Design the housing that joins a frameless motor to a planetary gear stage. Heights are from the drive's mounting face.
- Front, z = 10.5: meets the gear case. The ring gear's end, 59.96 across, stands out to z = 13.5 and centres the housing. The planets also end at 13.5.
- The rotor shaft's front bearing, 8 x 16 x 5, lies at z = 16 to 21. The sun, 12 across, must pass through from the motor's side.
- Stator: 59.96 across, z = 21 to 32, windings 3 mm longer at each end. The air gap to the rotor is only 0.4.
- Rear, z = 36.5: a cap with a spigot 59.96 across and 2.5 long.
- M3 screws enter from both ends on radius 34, at 30 degrees and every 60; they reach up to 9.5 deep from the front and 7.9 from the rear.

Peak motor torque is 1.5 Nm, and the winding's heat leaves through this part. We build 400 a year.

With an air gap of 0.4, the stator, bearing and both pilots must share one axis. Turned 6061 gives that and conducts the winding's heat.

Both ends are bored to 60.00, so the ring gear and the cap each locate with 0.04 of play. The stator is bonded in the rear bore against a shoulder 0.8 wide at z = 21.

A web from z = 14.5 to 17 separates gears and motor. It clears the planets by 1 mm and the front windings by 1 mm. The bearing sits in a boss 20 across, in a 16.01 slip seat, against a lip with a 13.5 hole. The 12 mm sun passes that hole with 0.75 all round.

The wall is 2 mm. Six ears, 7 across, carry the screws outside it, threaded 11 deep from the front and 10 from the rear. Each has one drilled hole right through, so the taps have room and the chips fall out.

The model, in CadQuery:

```python
"""Motor housing. Holds the stator and the rotor's front bearing. It is centred on the ring gear, and clears the planets by 1"""

import math
import cadquery as cq

CHAMFER = 0.3
CASE_D, EAR_D, EAR_R, EAR_BLEND, EAR_ANGLES = 64, 7, 34, 4, range(30, 360, 60)
ROTOR_BEARING = (8, 16, 5)
REGISTER_D = 60
SPLIT_Z = 10.5
WEB_FRONT = 14.5
WEB_Z = 17
CASE_END = 36.5
STACK_Z = 21
STACK_L = 11
ROTOR_BEARING_Z = (STACK_Z - ROTOR_BEARING[2], STACK_Z + STACK_L)
BOSS_D = 20
LIP_D = 13.5
ROTOR_SEAT_PLAY = 0.01

REG, C = REGISTER_D / 2, CHAMFER
SEAT_ROTOR = (ROTOR_BEARING[1] + ROTOR_SEAT_PLAY) / 2


def ear_rods(d, z0, z1):
    """A rod at each ear, from z0 to z1."""
    return (
        cq.Workplane("XY", origin=(0, 0, z0))
        .polarArray(EAR_R, EAR_ANGLES[0], 360, len(EAR_ANGLES))
        .circle(d / 2)
        .extrude(z1 - z0)
    )


def ears(z0, z1):
    """The drive's outline: a disc with ears for its screws."""
    return (
        cq.Workplane("XY", origin=(0, 0, z0))
        .circle(CASE_D / 2)
        .extrude(z1 - z0)
        .union(ear_rods(EAR_D, z0, z1))
        .edges("|Z")
        .filter(lambda e: abs(math.hypot(e.Center().x, e.Center().y) - CASE_D / 2) < 1e-3 and abs(e.Center().y) > 1e-3)
        .fillet(EAR_BLEND)
    )


EAR_TAP_FRONT, EAR_TAP_REAR, M3_CORE = 11, 10, 2.5

seat = ROTOR_BEARING_Z[0]
bore = (
    cq.Workplane("XZ")
    .polyline([
        (0, SPLIT_Z), (REG + C, SPLIT_Z), (REG, SPLIT_Z + C), (REG, WEB_FRONT),
        (LIP_D / 2, WEB_FRONT), (LIP_D / 2, seat), (SEAT_ROTOR, seat),
        (SEAT_ROTOR, STACK_Z - C), (SEAT_ROTOR + C, STACK_Z),
        (BOSS_D / 2, STACK_Z), (BOSS_D / 2, WEB_Z), (REG - 0.8, WEB_Z),
        (REG - 0.8, STACK_Z), (REG, STACK_Z), (REG, CASE_END - C),
        (REG + C, CASE_END), (0, CASE_END),
    ])
    .close()
    .revolve(360, (0, 0, 0), (0, 1, 0))
)

result = (
    ears(SPLIT_Z, CASE_END)
    .cut(bore)
    # M3 from both ends
    .cut(ear_rods(M3_CORE, SPLIT_Z, CASE_END))
    .cut(ear_rods(3, SPLIT_Z, SPLIT_Z + EAR_TAP_FRONT))
    .cut(ear_rods(3, CASE_END - EAR_TAP_REAR, CASE_END))
)
```
